- Closes one side of a scooter wheel's polypropylene core over a coil, carries a bearing and covers the coil's two wires.
- Datum: the wheel's mid-plane and axis; angles run anticlockwise seen from the far side.
- Core seat: 30.1 mm bore from 3.9 to 6.1 mm, then opening 1° a side to a shoulder at 10 mm. The coil ends at 3.8 mm.
- Bearing 22 × 7 mm, its inner face held at 5 mm by a spacer. Load 410 N.
- Wire channel, 3.1 mm wide at 12 mm and narrowing 1° a side, floor at 3.3 mm. Its arc passes radius 17.5 at 71°, 27.25 at 55.9° and 37 at 45°. It starts in a pocket 4.4 × 4.3 mm at radius 14.9, 76°.
- Near radius 37 to 40 a dam rises to 3.98 mm, with the wires in grooves. Hot tread plastic is later injected outside radius 40 and must not get in.
- Rim face at 11.5 mm; 300,000 a year.

One moulding can do all three jobs if a ring and a tongue are joined. I use polypropylene like the core, so both move alike with temperature.

The ring's land is 30.3 mm across and presses into the seat with 0.2 mm of interference. Only 2.2 mm of it is straight; the rest is drafted. A 1.5 mm flange stops it on the shoulder, so it can't crush the coil.

The bearing seat is 21.8 mm with a 3 mm land. Its lip stands at 4.85 mm, 0.15 mm behind the bearing, so the spacer takes the axle's clamp and not the plastic.

The tongue fills the channel from the rim's face down to 3.9 mm, leaving 0.6 mm for the wires. It is 0.08 mm wider than the channel. At the dam it is pressed 0.08 mm onto the top and squeezes the wires into their grooves, which shuts out the melt. Its outer face is flush with the rim, so the tread's mould can hold it down.

The model, in OpenSCAD:

```openscad
/*
Hub ring. Pressed in up to its flange, it shuts the coil in and carries the inner bearing; its tongue covers the leads' channel and bears on the dam.

The mid-plane is z = 0 and the finished ring lies below it, so the brief's heights are negative here.
*/

$fn = 96;
FINE = 360; // facets of the large radii

DRAFT = 1;
LAND = 3;
CROWN_R = 11.5;
HUB_W = 24;
HUB_R = 17.5;
RIM_R = 37;
TREAD_R = 40;
SPOKE_SWEEP = 26;
LAMP_TURN = 45;
BEARING_D = 22;
BEARING_W = 7;
SPACER_L = HUB_W - 2 * BEARING_W;
SEAT_D = BEARING_D - 0.2;
SEAT_LIP_D = 19;
SEAT_FLOOR = SPACER_L / 2 - 0.15; // the spacer, not the lips, takes the axle's clamp
COIL_ROOM_D = 29.8;
COIL_W = 6;
POLE_T = 0.8;
COIL_END = COIL_W / 2 + POLE_T;
KEY_W = 3.5;
RING_D = 30.3;
RING_SEAT_D = 30.1;
RING_LAND = 2.2;
RING_FLANGE = 1.5;
RING_Z = COIL_END + 0.1;
RING_FILLET = 0.4;
TONGUE_PRESS = 0.08;
POCKET_W = KEY_W + 0.5;
POCKET_TURN = LAMP_TURN + 31;
LEAD_W = 2.8;
LEAD_H = 0.6;

function polar(r, angle, centre = [0, 0]) = centre + r * [cos(angle), sin(angle)];

function lean(height, angle = DRAFT) = height * tan(angle);

// The centre of the circle through three points.
function arc_centre(a, b, c) =
    let (d = 2 * (a.x * (b.y - c.y) + b.x * (c.y - a.y) + c.x * (a.y - b.y)))
    [
        (a * a) * (b.y - c.y) + (b * b) * (c.y - a.y) + (c * c) * (a.y - b.y),
        (a * a) * (c.x - b.x) + (b * b) * (a.x - c.x) + (c * c) * (b.x - a.x)
    ] / d;

// A round piece from its half section [r, z].
module turned(corners) {
    rotate_extrude() polygon(corners);
}

// A round-ended, drafted slot along the spoke that carries the wires, from inner to outer as fractions of the spoke's length.
module spoke_slot(width, inner, outer, height) {
    through = [
        polar(HUB_R, LAMP_TURN + SPOKE_SWEEP),
        polar((HUB_R + RIM_R) / 2, LAMP_TURN + 0.42 * SPOKE_SWEEP),
        polar(RIM_R, LAMP_TURN)
    ];
    centre = arc_centre(through[0], through[1], through[2]);
    r = norm(through[0] - centre);
    w = width / 2;
    top_w = w - lean(height);
    first = atan2(through[0].y - centre.y, through[0].x - centre.x);
    last = atan2(through[2].y - centre.y, through[2].x - centre.x);
    start = first + inner * (last - first);
    end = first + outer * (last - first);

    translate([centre.x, centre.y, 0]) {
        rotate([0, 0, end])
            rotate_extrude(angle = start - end, $fn = FINE)
                polygon([[r - w, 0], [r + w, 0], [r + top_w, height], [r - top_w, height]]);
        for (angle = [start, end])
            rotate([0, 0, angle])
                translate([r, 0, 0])
                    cylinder(h = height, r1 = w, r2 = top_w);
    }
}

// A pocket for the coil's two ends, and a channel from it along one spoke to the rim.
module lead_room(wider = 0) {
    pocket = [4.4, POCKET_W + 0.3 + wider];
    pocket_h = HUB_W / 2 + COIL_END;
    narrower = 2 * lean(pocket_h, 0.6 * DRAFT);

    translate([0, 0, -HUB_W / 2]) {
        rotate([0, 0, POCKET_TURN])
            translate([COIL_ROOM_D / 2, 0, 0])
                linear_extrude(height = pocket_h, scale = [1 - narrower / pocket.x, 1 - narrower / pocket.y])
                    square(pocket, center = true);
        spoke_slot(LEAD_W + 0.3 + wider, -0.15, 1.2, HUB_W / 2 - RING_Z + LEAD_H);
    }
}

// From the hub's face inward: lead-in, land, and the lip, which stands 0.15 clear of the bearing.
function bearing_seat(face, back) =
    let (r = SEAT_D / 2, floor_z = SEAT_FLOOR)
    [
        [r + lean(BEARING_W - LAND), face],
        [r, floor_z + LAND],
        [r, floor_z],
        [SEAT_LIP_D / 2 + 0.2, floor_z],
        [SEAT_LIP_D / 2, back]
    ];

// From the coil outward: the rounded edge, the straight land that grips, and the drafted part up to the flange.
function ring_seat(d) =
    let (shoulder = CROWN_R - RING_FLANGE)
    concat(
        [for (angle = [-90:5:0]) polar(RING_FILLET, angle, [d / 2 - RING_FILLET, RING_Z + RING_FILLET])],
        [
            [d / 2, RING_Z + RING_LAND],
            [d / 2 + lean(shoulder - RING_Z - RING_LAND), shoulder]
        ]
    );

r = RING_SEAT_D / 2;
flange = HUB_R - 0.6;
shoulder = CROWN_R - RING_FLANGE;

module tongue() {
    intersection() {
        lead_room(TONGUE_PRESS);
        turned([
            [r - 1, -CROWN_R],
            [TREAD_R, -CROWN_R],
            [TREAD_R - lean(CROWN_R - RING_Z), -RING_Z],
            [r - 1, -RING_Z]
        ], $fn = FINE);
    }
}

module ring() {
    rotate([180, 0, 0])
        turned(concat(
            ring_seat(RING_D),
            [[flange, shoulder], [flange, CROWN_R]],
            bearing_seat(CROWN_R, RING_Z)
        ));
}

union() {
    ring();
    tongue();
}
```
